A prosthetic socket screws onto the knee's connector with an M36 x 1.5 thread, and must stay at the angle the fitter chooses under 50 Nm of twist. The threaded neck of the socket's anchor is 39.6 mm across outside. Four slits, 3 mm wide and 11 mm long from its lower end, let it close on the thread. The part that closes it stands on the connector's shoulder, 43 mm across, and fills the 12 mm up to the socket's underside. The neck's end is 0.5 mm above that shoulder. A fitter must reach it from behind with a hexagon key, and undo it for later corrections. Sweat and rain reach it. The yearly number is 2,500.

A slit collar with one pinch screw squeezes the neck evenly and can be undone at any time. An M5 screw at 10 Nm pulls with about 10 kN. At a friction of 0.15 on the 18 mm thread radius, that could hold up to 170 Nm, so plenty is left after the neck has taken its share of the force.

The band is 45 mm outside and 39.7 mm inside. Its 2.65 × 12 mm section sees 10,000 / 31.8 = 314 MPa, too much for a light alloy in long use, so I take 420 stainless and temper it.

The lug is 20 mm wide and reaches out to 29 mm from the axis. Milling this outline from bar would waste most of it, so the ring is investment cast, then bored, drilled and slit by 2 mm. Blends of 20 mm radius lead the band into the lug, where the screw also bends it. The screw's head sits in a counterbore that opens to the rear.

CAD program (build123d, mm):

```python
"""Lock ring. A slit collar, whose screw squeezes the anchor's neck on the connector's thread."""

import math
from collections import namedtuple
from build123d import *

Bore = namedtuple("Bore", "at way d depth kind pitch drilled lead slope", defaults=("drill", 0, 0, 0, 45))
UP = (0, 0, 1)
DOWN = (0, 0, -1)
FORE = (-1, 0, 0)


def tan(degrees):
    return math.tan(math.radians(degrees))


LOCK_RING_H = 12
ANCHOR_NECK = 39.6
LOCK_RING_D = 45
PINCH_Y, LUG_HALF, LUG_OUT, LUG_BLEND, PINCH_SLIT, PINCH_SEAT = -24, 10, 29, 20, 2, 6
LOCK_RING_BORE = Bore((0, 0, LOCK_RING_H), DOWN, ANCHOR_NECK + 0.1, LOCK_RING_H + 0.5, "bore", lead=0.4)
PINCH_HOLES = [
    Bore((LUG_HALF + 4, PINCH_Y, LOCK_RING_H / 2), FORE, 9, LUG_HALF + 4 - PINCH_SEAT, "flat"),
    Bore((PINCH_SEAT, PINCH_Y, LOCK_RING_H / 2), FORE, 5.5, PINCH_SEAT, "flat"),
    Bore((0, PINCH_Y, LOCK_RING_H / 2), FORE, 5, LUG_HALF + 4, "tap", 0.8, LUG_HALF + 6),
]


def corners(points):
    """The edges round a polygon whose corners (u, v, radius) may be rounded: (start, end) or (start, middle, end)."""
    flat, runs = [Vector(p[0], p[1]) for p in points], []
    for k, p in enumerate(points):
        here = flat[k]
        if len(p) < 3:
            runs.append((here,))
            continue
        a, b = (flat[k - 1] - here).normalized(), (flat[(k + 1) % len(flat)] - here).normalized()
        half = math.acos(a.dot(b)) / 2
        reach, rise = p[2] / math.tan(half), p[2] / math.sin(half) - p[2]
        runs.append((here + a * reach, here + (a + b).normalized() * rise, here + b * reach))
    edges = []
    for run, following in zip(runs, runs[1:] + runs[:1]):
        edges += [run] * (len(run) == 3) + [(run[-1], following[0])] * ((run[-1] - following[0]).length > 1e-6)
    return edges


def sketch_of(plane, edges, grow=0):
    with BuildSketch(plane) as sketch:
        with BuildLine():
            for edge in edges:
                (ThreePointArc if len(edge) == 3 else Line)(*edge)
        make_face()
        if grow:
            offset(amount=grow)
    return sketch.sketch


def outline(plane, points, grow=0):
    return sketch_of(plane, corners(points), grow)


def panel(plane, u0, u1, v0, v1, r=0):
    return outline(plane, [(u, v, r) if r else (u, v) for u, v in ((u0, v0), (u1, v0), (u1, v1), (u0, v1))])


def drill_body(hole):
    """What a hole takes away; drilled and reamed holes and the core holes of small threads end in the drill's point."""
    r, core, depth = hole.d / 2, (hole.d - hole.pitch) / 2, hole.drilled or hole.depth
    point = 0.6 * core * (hole.kind in ("drill", "ream", "tap") and hole.d < 12)
    steps = [(0, 0), *[(r + hole.lead, 0)] * bool(hole.lead), (r, hole.lead / tan(hole.slope)), (r, hole.depth), *[(core, hole.depth), (core, depth)] * bool(hole.drilled), (0, depth + point)]
    section = Face(Wire.make_polygon([(u, 0, v) for u, v in steps]))
    return Plane(hole.at, z_dir=hole.way).location * Solid.revolve(section, 360, Axis.Z)


def machine(*holes):
    """Cuts holes, those that lie apart together."""
    batches = []
    for body in map(drill_body, holes):
        box = body.bounding_box(optimal=False)
        apart = lambda other: any(a > b for a, b in zip((*box.min, *other.min), (*other.max, *box.max)))
        batch = next((b for b in batches if all(apart(other) for _, other in b)), None)
        if batch is None:
            batches.append(batch := [])
        batch.append((body, box))
    for batch in batches:
        add([body for body, _ in batch], mode=Mode.SUBTRACT)


def lock_ring_outline():
    with BuildSketch() as sketch:
        Circle(LOCK_RING_D / 2)
        add(panel(Plane.XY, -LUG_HALF, LUG_HALF, -LUG_OUT, 0, 2))
        offset(amount=LUG_BLEND)
        offset(amount=-LUG_BLEND)
    return sketch.sketch


with BuildPart() as collar:
    extrude(lock_ring_outline(), LOCK_RING_H, dir=UP)
    machine(LOCK_RING_BORE, *PINCH_HOLES)
    extrude(panel(Plane.XY, -PINCH_SLIT / 2, PINCH_SLIT / 2, -LUG_OUT - 1, 0), LOCK_RING_H, dir=UP, mode=Mode.SUBTRACT)

result = collar.part
```
